A robot weighing 64.5 kg hangs from two wheels on a pipe, and each wheel needs a fixed support that reaches out from one side only. Measured from the pipe's centre plane toward the support plate, two 15 x 32 x 9 ball bearings lie between −10 and 8 mm, a loose spacer, 15.2 mm inside and 25 mm outside at the plate, fills 8 to 32 mm, and the 8 mm aluminium plate follows with a reamed 12 mm bore, a 2 mm washer and an M10 lock nut 11.4 mm high. The wheel puts 473 N on it at 0 mm when running and about 1,460 N briefly at an end stop, with 220 N away from the plate at 25 mm radius; rail hangers pass at −26 mm, the bearings' inner rings are 20.4 mm across, the air is wet with pesticide, and 400 are used a year.

Everything but two spanner holes is round about one axis, so it is turned from 20 mm bar in stainless 303, which cuts freely and resists the wet.

A 19 mm head, 3 mm thick, bears only on the bearing's inner ring and ends 13 mm beyond the pipe's centre plane, clear of the hangers. The 15 mm journal stops 1 mm short of the plate, so the nut clamps inner rings and spacer rather than a shoulder. The 11.96 mm spigot also ends 1 mm inside the plate. The M10 thread shows 2.6 mm beyond the nut. Two 3 mm holes in the head take a pin spanner.

In running, the spigot alone would see 473 x 32 / 168 = 90 MPa. At the end stop it would see 311 MPa, beyond yield, so the clamped spacer must share the load. Keeping that joint closed takes about 12.4 kN, or 214 MPa in the thread, about its yield. The nut needs a set torque, and the axle is replaced after such a hit.

CAD program (build123d, mm):

```python
"""Wheel axle."""

import math
from build123d import *

THICK = 3
LEAD_IN = 0.5
CHEEK_Y = 40
CHEEK_T = 8
SLOT_HALF = CHEEK_Y - CHEEK_T
WHEEL_BEARING = (15, 32, 9)
WHEEL_BEARING_AT = -10
AXLE_HEAD = 19
AXLE_SPIGOT = 12
AXLE_END = 56
SPANNER_HOLE = 3
SPANNER_R = 5
STANDING = (Align.CENTER, Align.CENTER, Align.MIN)


def polar(radius, angle):
    return radius * math.cos(math.radians(angle)), radius * math.sin(math.radians(angle))


def circle_of(radius, count, start=45):
    return [polar(radius, start + 360 * k / count) for k in range(count)]


def boss(d, z0, z1, at=((0, 0),), mode=Mode.ADD):
    with Locations(*[(x, y, z0) for x, y in at]):
        Cylinder(d / 2, z1 - z0, align=STANDING, mode=mode)


def bore(d, z0, z1, at=((0, 0),)):
    boss(d, z0, z1, at, Mode.SUBTRACT)


def rims(part, *sizes):
    """The circular edges about z of the given (diameter, z)."""
    return [e for e in part.edges().filter_by(GeomType.CIRCLE) for d, z in sizes
            if abs(2 * e.radius - d) < 0.001 and (e.arc_center - Vector(0, 0, z)).length < 0.001]


head_d = AXLE_HEAD
head_h = THICK
start = WHEEL_BEARING_AT
journal_d = WHEEL_BEARING[0]
end = SLOT_HALF - 1

spigot, neck, face = AXLE_SPIGOT - 0.04, CHEEK_Y - 1, start - head_h
with BuildPart() as axle:
    boss(head_d, face, start)
    boss(journal_d, start, end)
    boss(spigot, end, neck)
    boss(10, neck, AXLE_END)
    chamfer(rims(axle, (journal_d, end), (spigot, neck), (head_d, face)), LEAD_IN)
    chamfer(rims(axle, (10, AXLE_END)), 1)
    bore(SPANNER_HOLE, face, face + SPANNER_HOLE, circle_of(SPANNER_R, 2, 0))

result = axle.part
```
